This plate is the base of a carton gripper. It gathers air from twenty suction cups and carries everything above. Datum: centre of underside, Z up, mm; places as X/Y.

- Two separate spaces, left and right, at 60% vacuum.
- Cup fittings from below: G3/8, 9.5 long, seal mouth 17 x 2.4; ±52.5 and ±167.5/±39 and ±93, ±110/±66. Pull up to 48 N each.
- Cover sheet: 385.6 x 235.6 x 1.21, corners R22.8, top at Z 18.
- Housing above: M5 from below, ±51.5 and ±145/±67.5; 4 mm dowels ±134.5/67.5.
- Ejector blocks above: suction ±77.5/0, exhaust ±38/0, air ports ±88.5/-18 and ±101/13; M3 ±44 and ±110/±13; 3 mm dowels ±35 and ±102/-13.
- Inlet block: M3 ±14.5/-34.5 and ±21/35.2; dowels ±21/-34.5.
- Board: M3 ±33/23 and ±80.5/45.5.
- Exhaust leaves downward past felt, 37 x 54.4, Y -23.4 to 31.
- Vent at 32/-39 breathes downward, apart from exhaust.
- 500 yearly.

The plate has to be an air manifold and a stiff base at once, so I mill pockets into 6061 and let the cover sheet close them. At 500 a year a casting tool this size wouldn't pay.

The floor is 1.5 mm and the ribs 2 mm. The widest bay is 45 mm, so 60% vacuum bends the floor to 0.06 x 45² / (2 x 1.5²) = 27 MPa. Notches 12 mm wide, cut above Z 10, let air pass from bay to bay. Each port stands in a 22 mm boss that also ends at Z 10, which leaves 7.6 mm of thread beyond the seal mouth.

Under the ejector blocks I leave solid beds, so their screws hold in full metal and their seals span only the air ways, 18 mm at most. Round each chamber a 0.8 mm sill carries the sheet, and a bed 0.2 mm deep and 4 mm wide behind it sets the glue thickness.

The exhaust room opens through 46 holes of 4 mm. A wall keeps two more, in front, for the vent.

The part in CadQuery (millimetres):

```python
"""Suction plate."""

import math
import cadquery as cq

SIDES = {"A": -1, "B": 1}


def quadrants(*points):
    """The points and their mirror images about both axes."""
    return list(dict.fromkeys((sx * x, sy * y) for sx in (-1, 1) for sy in (-1, 1) for x, y in points))


def both_lobes(*points):
    return [(side * x, y) for side in SIDES.values() for x, y in points]


PITCH = {3: 0.5, 5: 0.8, 6: 1.0, 8: 1.25}
CLEAR = {3: 3.4, 5: 5.5, 6: 6.6}
G38 = 16.66
LEAD_IN = 0.4
EDGE_BREAK = 0.3  # on the cut edges of plate and sheet that a hand meets
DOWEL_D = 3
DOWEL_SHORT = 4
DOWEL_PRESS = 0.02
CUPS = quadrants((52.5, 39), (52.5, 93), (110, 66), (167.5, 39), (167.5, 93))
PORT_SEAL_D = 17
PORT_SEAL_L = 2.4
PLATE_L, PLATE_W, PLATE_T, PLATE_R = 390, 240, 18, 25
RIM, RIM_ROUND, PLATE_CHAMFER = 2, 1, 0.5
SHEET_T = 1.21
FLOOR, PLATE_WALL, CENTRE_WALL, RIB, CELL_R = 1.5, 7, 4.5, 2, 3.5
LEDGE_Z = PLATE_T - SHEET_T
CENTRE_X, ZONE_X = 36.5, 42  # the wall between the centre and each chamber
CROSS_RIBS, LONG_RIB = (78, 110, 157), 66
NOTCH_W, NOTCH_Y = 12, (31, 90)  # air ways through the ribs
PORT_BOSS_D, PORT_BOSS_Z, POST_D, SMALL_POST_D = 22, 10, 13, 9
GLUE_SILL, GLUE_W, GLUE_T = 0.8, 4, 0.2
BED_FROM, BED_TO, BED_IN, BED_OUT, EXHAUST_BED_TO = 62, 114.5, 9, 17.5, 49  # solid beds under the seals and screws of an ejector block
BLEED_WAY_L, BLEED_WAY_W, BLEED_WAY_DEPTH = 7, 4, 4  # from the blow-off and sensing ports into the chamber
PLENUM_W, PLENUM_FRONT, PLENUM_BACK, PLENUM_FLOOR, EXHAUST_WAY_W = 37, -23.4, 31, 2.5, 14
WELL_W, WELL_Y = 14, -24.8  # the grille's front row is walled off from the exhaust, and lets the housing breathe
DECK_SCREW_DEPTH = 7.5
PLATE_SCREWS = quadrants((51.5, 67.5), (145, 67.5))
HEAD_SEAT_D, HEAD_SEAT_DEPTH = 10.2, 3
PIN_D = 4
PIN_DEPTH = 5
PIN_AT = (134.5, 67.5)
PLATE_PINS = both_lobes(PIN_AT)
GRILLE_D, GRILLE_PITCH, GRILLE_ROWS = 4, 6, (2, 4, 6, 6, 6, 6, 6, 6, 4, 2)
GRILLE = [((i - (n - 1) / 2) * GRILLE_PITCH, (j - (len(GRILLE_ROWS) - 1) / 2) * GRILLE_PITCH) for j, n in enumerate(GRILLE_ROWS) for i in range(n)]
MARK_X, MARK_D, MARK_OUT = 110, 2.5, 0.8  # upright grooves in the rim, in line with the cup groups
MARKS = quadrants((0, PLATE_W / 2 + MARK_OUT), (MARK_X, PLATE_W / 2 + MARK_OUT), (PLATE_L / 2 + MARK_OUT, 0))
DIMPLE_IN, DIMPLE_BALL, DIMPLE_DEPTH = 4.7, 9.525, 1.1
DIMPLES = quadrants((0, PLATE_W / 2 - DIMPLE_IN), (MARK_X, PLATE_W / 2 - DIMPLE_IN), (PLATE_L / 2 - DIMPLE_IN, LONG_RIB))
COVER_W = 49
COVER_FRONT = -38
COVER_BACK = 38.5
COVER_SCREWS, COVER_DOWELS = both_lobes((14.5, -34.5), (21, 35.2)), both_lobes((21, -34.5))
EXHAUST_X = 38
EXHAUST_D = 12
LUG_Y = 13
BLOCK_SCREWS, BLOCK_DOWELS = [(x, y) for x in (44, CROSS_RIBS[1]) for y in (-LUG_Y, LUG_Y)], [(35, -LUG_Y), (102, -LUG_Y)]
RELEASE_X = 88.5
RELEASE_Y = -18
SENSE_X = 101
SENSE_Y = LUG_Y
BLEED_PORTS = [(RELEASE_X, RELEASE_Y), (SENSE_X, SENSE_Y)]
DECK_DOWELS = both_lobes(*BLOCK_DOWELS) + COVER_DOWELS
BOARD_SCREWS = both_lobes((33, 23), (80.5, 45.5))
DECK_SCREWS = both_lobes(*BLOCK_SCREWS) + COVER_SCREWS + BOARD_SCREWS


def core(d):
    return d - PITCH[d]


def drilled(d, depth):
    """How deep the core hole of a blind thread goes."""
    return depth + 1.6 * PITCH[d]


def lead_in(d, size=LEAD_IN):
    """The chamfer at the mouth of a hole."""
    cone = cq.Solid.makeCone(d / 2, d / 2 + size, size, cq.Vector(0, 0, -size), cq.Vector(0, 0, 1))
    return lambda loc: cone.moved(loc)


def under(z=0):
    """A plane for holes that are drilled upward."""
    return cq.Workplane(cq.Plane((0, 0, z), (1, 0, 0), (0, 0, -1)))


def above(z):
    """A plane for pockets that are open to the top."""
    return cq.Workplane("XY", origin=(0, 0, z))


def strip(x0, x1, y0, y1, radius=0):
    sketch = cq.Sketch().push([((x0 + x1) / 2, (y0 + y1) / 2)]).rect(x1 - x0, y1 - y0).reset()
    return sketch.vertices().fillet(radius).reset() if radius else sketch


def milled(sketch, radius):
    """A pocket as a round cutter leaves it: no corner tighter than the radius."""
    result = cq.Sketch()
    for face in sketch.faces().vals():
        for path in face.outerWire().offset2D(-radius):
            for wire in path.offset2D(radius):
                result = result.face(wire)
    return result


def plate_outline(inset=0):
    return cq.Sketch().rect(PLATE_L - 2 * inset, PLATE_W - 2 * inset).reset().vertices().fillet(PLATE_R - inset).reset()


def zone(margin=0):
    """The vacuum chamber of channel B, without its ribs."""
    wall = PLATE_WALL - margin
    return (
        strip(ZONE_X - margin, PLATE_L / 2 - wall, -PLATE_W / 2 + wall, PLATE_W / 2 - wall)
        .vertices(">X").fillet(PLATE_R - wall).reset()
        .vertices("<X").fillet(CELL_R + margin).reset()
    )


def cells(bosses):
    """The cells of chamber B between ribs, beds and posts: below the tops of the port bosses, or above them."""
    ribbed = (
        zone()
        .push([(x, 0) for x in CROSS_RIBS]).rect(RIB, PLATE_W, mode="s").reset()
        .push([(0, -LONG_RIB), (0, LONG_RIB)]).rect(PLATE_L, RIB, mode="s").reset()
        .face(strip(0, EXHAUST_BED_TO, -BED_OUT, BED_OUT), mode="s")
        .face(strip(BED_FROM, BED_TO, -BED_OUT, BED_OUT), mode="s")
        .face(strip(BED_FROM, BED_TO, -BED_IN, BED_IN))  # the suction channel under the flap
        .push(PLATE_SCREWS + quadrants(PIN_AT)).circle(POST_D / 2, mode="s").reset()
        .push(quadrants(BOARD_SCREWS[-1], (RELEASE_X, RELEASE_Y))).circle(SMALL_POST_D / 2, mode="s").reset()
    )
    if bosses:
        ribbed = ribbed.push(CUPS).circle(PORT_BOSS_D / 2, mode="s").reset()
    return milled(ribbed.clean(), CELL_R)


NOTCHES = [(x, side * y) for x in CROSS_RIBS for y in NOTCH_Y for side in (-1, 1)]
CROSSINGS = [(x, y) for x, y in CUPS if abs(y) == LONG_RIB]  # ports where two ribs cross: each opens into four cells


def plenum():
    """The room over the grille that both ejectors exhaust into."""
    return strip(-PLENUM_W / 2, PLENUM_W / 2, PLENUM_FRONT, PLENUM_BACK, CELL_R)


def centre_cells():
    """Four pockets between the chambers that save weight. The one in front of the plenum joins the vent to the grille's front row."""
    room = (
        cq.Sketch()
        .rect(2 * CENTRE_X, PLATE_W - 2 * CENTRE_WALL).reset()
        .push([(0, -LONG_RIB), (0, LONG_RIB)]).rect(PLATE_L, RIB, mode="s").reset()
        .face(strip(-ZONE_X, ZONE_X, -BED_OUT, BOARD_SCREWS[0][1] + SMALL_POST_D / 2), mode="s")
        .face(strip(-COVER_W / 2, COVER_W / 2, COVER_FRONT, COVER_BACK), mode="s")
        .face(strip(-WELL_W / 2, WELL_W / 2, COVER_FRONT, WELL_Y))
        .push(DIMPLES).circle(SMALL_POST_D / 2, mode="s").reset()
    )
    return milled(room.clean(), CELL_R)


def glue_bed():
    return zone(GLUE_SILL + GLUE_W).face(zone(GLUE_SILL), mode="s")


def make_suction_plate():
    plate = (
        cq.Workplane("XY")
        .placeSketch(plate_outline())
        .extrude(PLATE_T)
        .faces(">Z").edges().fillet(RIM_ROUND)
        .faces("<Z").edges().chamfer(PLATE_CHAMFER)
        .cut(above(LEDGE_Z).placeSketch(plate_outline(RIM)).extrude(PLATE_T))
    )
    plate = plate.newObject(plate.faces(">Z").val().innerWires()[0].Edges()).chamfer(EDGE_BREAK)

    plate = plate.cut(above(FLOOR).placeSketch(centre_cells()).extrude(PLATE_T))
    for sketch, floor in ((cells(True), FLOOR), (cells(False), PORT_BOSS_Z), (glue_bed(), LEDGE_Z - GLUE_T)):
        chamber = above(floor).placeSketch(sketch).extrude(PLATE_T)
        plate = plate.cut(chamber).cut(chamber.rotate((0, 0, 0), (0, 0, 1), 180))
    plate = (
        plate
        .cut(above(PORT_BOSS_Z).pushPoints(both_lobes(*NOTCHES)).rect(2 * RIB, NOTCH_W).extrude(PLATE_T))
        .cut(above(PORT_BOSS_Z).pushPoints(CROSSINGS).circle(PORT_BOSS_D / 2).extrude(PLATE_T))
    )

    bleed_ways = [(x, y + math.copysign(BLEED_WAY_L / 2, y)) for x, y in both_lobes(*BLEED_PORTS)]
    plate = (
        plate
        .cut(above(PLENUM_FLOOR).placeSketch(plenum()).extrude(PLATE_T))
        .cut(above(PLENUM_FLOOR).slot2D(2 * EXHAUST_X + EXHAUST_D, EXHAUST_WAY_W).extrude(PLATE_T))
        .cut(
            above(LEDGE_Z - BLEED_WAY_DEPTH)
            .pushPoints(bleed_ways)
            .slot2D(BLEED_WAY_L + BLEED_WAY_W, BLEED_WAY_W, 90)
            .extrude(PLATE_T)
        )
    )

    plate = (
        plate.copyWorkplane(under())
        # G3/8 ports with a smooth mouth for the O-ring
        .pushPoints(CUPS).cboreHole(G38, PORT_SEAL_D, PORT_SEAL_L, PLATE_T)
        .pushPoints(CUPS).cutEach(lead_in(PORT_SEAL_D), True)
        .pushPoints(PLATE_SCREWS).cboreHole(CLEAR[5], HEAD_SEAT_D, HEAD_SEAT_DEPTH, PLATE_T)
        .pushPoints(PLATE_SCREWS).cutEach(lead_in(HEAD_SEAT_D, EDGE_BREAK), True)
        .pushPoints(GRILLE).hole(GRILLE_D, PLATE_T)
        .pushPoints(GRILLE).cutEach(lead_in(GRILLE_D, EDGE_BREAK), True)
    )

    plate = (
        plate.copyWorkplane(above(LEDGE_Z))
        .pushPoints(DECK_SCREWS)
        .cboreHole(core(3), 3, DECK_SCREW_DEPTH, drilled(3, DECK_SCREW_DEPTH))
    )
    for d, depth, places in ((PIN_D, PIN_DEPTH, PLATE_PINS), (DOWEL_D, DOWEL_SHORT, DECK_DOWELS)):
        plate = (
            plate
            .pushPoints(places).hole(d - DOWEL_PRESS, depth)
            .pushPoints(places).cutEach(lead_in(d), True)
        )

    marks = cq.Workplane("XY").pushPoints(MARKS).circle(MARK_D / 2).extrude(PLATE_T)
    dimples = above(DIMPLE_DEPTH - DIMPLE_BALL / 2).pushPoints(DIMPLES).sphere(DIMPLE_BALL / 2, direct=(-1, 0, 0))
    return plate.cut(marks).cut(dimples)


result = make_suction_plate()
```
